Please design the body that links a BT30 tool holder to the spindle's drawbar and passes coolant between them. The datum is the holder's end face, plus toward the drawbar.

- Holder: counterbore 12.5 H7 to -7, mouth chamfered 0.5 x 45°, then M12 x 1.75. Body tip at -20, seat 16.5 across.
- Gripper: needs a 7 mm neck from +10, and pulls on a 45° face, outer edge 11 across at +18 ±0.1.
- Coolant tube: seals on a flat end at +23, between 5 and 7.5 across.
- Seal: a 10 x 1.3 O-ring working in the counterbore.
- Spanner: 13 mm, 30 N·m.

Pull is 6 kN, repeated 8,000 times, with no yield at 15 kN. Water-based coolant flows at 10 l/min and 70 bar, losing at most 10 bar. We need 5,000 a year.

The gripper wants a hard pull face and the 15 kN wants a tough neck, so I use 16MnCr5, turned from bar, case-hardened and then ground between centres on the bore's 60° mouths.

A 3 mm bore loses about 5 bar. With 0.5 mm of case left after grinding, the neck keeps 21.2 mm² of tough core, provided the bore is masked from the case. This core yields at about 635 N/mm², so alone it would hold only 13.5 kN. But the case stretches with it and shares the load: 15 kN over the neck's whole 31.4 mm² makes 477 N/mm², so the neck does not yield. R2 fillets ease both ends of the neck.

The pilot is ground to 12.49. Its groove, 10.5 at the root and 1.8 wide, squeezes the ring by 21%. The R0.4 corner under the collar clears the holder's chamfer.

The spanner flats are 12.9 across and start at +2. Cut down to the seat, they would break its ring, which bears from 13.5 outward. A 9.5 relief behind the thread lies below the root, so the threading tool runs out freely.

CAD program (build123d, mm):

```python
"""Stud."""

from math import radians, tan
from build123d import *

THREAD_D = 12
TIP_Z, TIP_D = -20, 7.6
THREAD_END_Z = -10
RELIEF_D, RELIEF_R = 9.5, 1
RAMP_ANGLE = 30  # down into thread relief and ground neck
PILOT_D, PILOT_Z = 12.49, -5  # the middle of 12.5 h7, in the holder's 12.5 H7
SEAT_R = 0.4  # ground blend of pilot and seat, which lies in the chamfer of the holder's mouth
COLLAR_D, COLLAR_H = 16.5, 4.5
SEAT_CHAMFER, COLLAR_CHAMFER = 0.3, 0.5
ACROSS_FLATS, FLAT_Z = 12.9, 2  # for a 13 mm spanner, tightened to 30 Nm
NECK_D, NECK_R = 7, 2
ROOT_D, ROOT_END_Z = 7.3, 8.8  # the unground part of the neck
ROOT_R = 2
KNOB_D, PULL_Z, PULL_ANGLE = 11, 18, 45
END_D, END_Z = 8.4, 23
NOSE_ANGLE, NOSE_R = 30, 0.5
BORE_D = 3
TIP_CENTRE_D, CENTRE_ANGLE = 3.8, 60
KNOB_CENTRE_D = 4.5  # wider, as it bears the wheel that grinds neck and knob
GROOVE_Z, GROOVE_W = -2.6, 1.8
GROOVE_D, GROOVE_R, GROOVE_BREAK = 10.5, 0.2, 0.1


def cone_length(large_d, small_d, angle=45):
    """Length of a cone between two diameters, at an angle to the axis."""
    return (large_d - small_d) / 2 / tan(radians(angle))


THREAD_Z = TIP_Z + cone_length(THREAD_D, TIP_D)
RELIEF_Z = THREAD_END_Z + cone_length(THREAD_D, RELIEF_D, RAMP_ANGLE)
LEAD_IN_Z = PILOT_Z - cone_length(PILOT_D, RELIEF_D)
NECK_Z = ROOT_END_Z + cone_length(ROOT_D, NECK_D, RAMP_ANGLE)
NECK_END_Z = PULL_Z - cone_length(KNOB_D, NECK_D, PULL_ANGLE)
NOSE_Z = END_Z - cone_length(KNOB_D, END_D, NOSE_ANGLE)


def half_section(*corners):
    """Corners (diameter, z) of a turned shape, as points closed along the axis."""
    return [(0, corners[0][1]), *((d / 2, z) for d, z in corners), (0, corners[-1][1])]


def rims(part, d, *heights):
    """The circular edges of that diameter at those heights."""
    return [edge for edge in part.edges().filter_by(GeomType.CIRCLE) for z in heights
            if abs(2 * edge.radius - d) + abs(edge.arc_center.Z - z) < 0.001]


with BuildPart() as stud:
    # Thread, relief and pilot
    with BuildSketch(Plane.XZ):
        Polygon(half_section(
            (TIP_D, TIP_Z), (THREAD_D, THREAD_Z), (THREAD_D, THREAD_END_Z),
            (RELIEF_D, RELIEF_Z), (RELIEF_D, LEAD_IN_Z),
            (PILOT_D, PILOT_Z), (PILOT_D, 0)), align=None)
    revolve(axis=Axis.Z)
    fillet(rims(stud, RELIEF_D, RELIEF_Z, LEAD_IN_Z), RELIEF_R)

    # Collar
    with BuildSketch():
        Circle(COLLAR_D / 2)
    extrude(amount=COLLAR_H)
    chamfer(rims(stud, COLLAR_D, 0), SEAT_CHAMFER)
    chamfer(rims(stud, COLLAR_D, COLLAR_H), COLLAR_CHAMFER)
    fillet(rims(stud, PILOT_D, 0), SEAT_R)

    # Neck and knob
    with BuildSketch(Plane.XZ):
        Polygon(half_section(
            (ROOT_D, COLLAR_H), (ROOT_D, ROOT_END_Z), (NECK_D, NECK_Z), (NECK_D, NECK_END_Z),
            (KNOB_D, PULL_Z), (KNOB_D, NOSE_Z), (END_D, END_Z)), align=None)
    revolve(axis=Axis.Z)
    fillet(rims(stud, ROOT_D, COLLAR_H), ROOT_R)
    fillet(rims(stud, NECK_D, NECK_END_Z), NECK_R)
    fillet(rims(stud, END_D, END_Z), NOSE_R)

    # O-ring groove
    walls = GROOVE_Z - GROOVE_W / 2, GROOVE_Z + GROOVE_W / 2
    with BuildSketch(Plane.XY.offset(walls[0])):
        Circle(PILOT_D / 2)
        Circle(GROOVE_D / 2, mode=Mode.SUBTRACT)
    extrude(amount=GROOVE_W, mode=Mode.SUBTRACT)
    fillet(rims(stud, GROOVE_D, *walls), GROOVE_R)
    chamfer(rims(stud, PILOT_D, *walls), GROOVE_BREAK)

    # Spanner flats, which leave the seat a whole ring
    with BuildSketch(Plane.XY.offset(FLAT_Z)):
        Circle(COLLAR_D / 2)
        Rectangle(COLLAR_D, ACROSS_FLATS, mode=Mode.SUBTRACT)
    extrude(amount=COLLAR_H - FLAT_Z, mode=Mode.SUBTRACT)

    # Coolant bore
    with Locations(Plane.YX.offset(-TIP_Z)):
        CounterSinkHole(BORE_D / 2, TIP_CENTRE_D / 2, counter_sink_angle=CENTRE_ANGLE)
    with Locations(Plane.XY.offset(END_Z)):
        CounterSinkHole(BORE_D / 2, KNOB_CENTRE_D / 2, counter_sink_angle=CENTRE_ANGLE)

result = stud.part
```
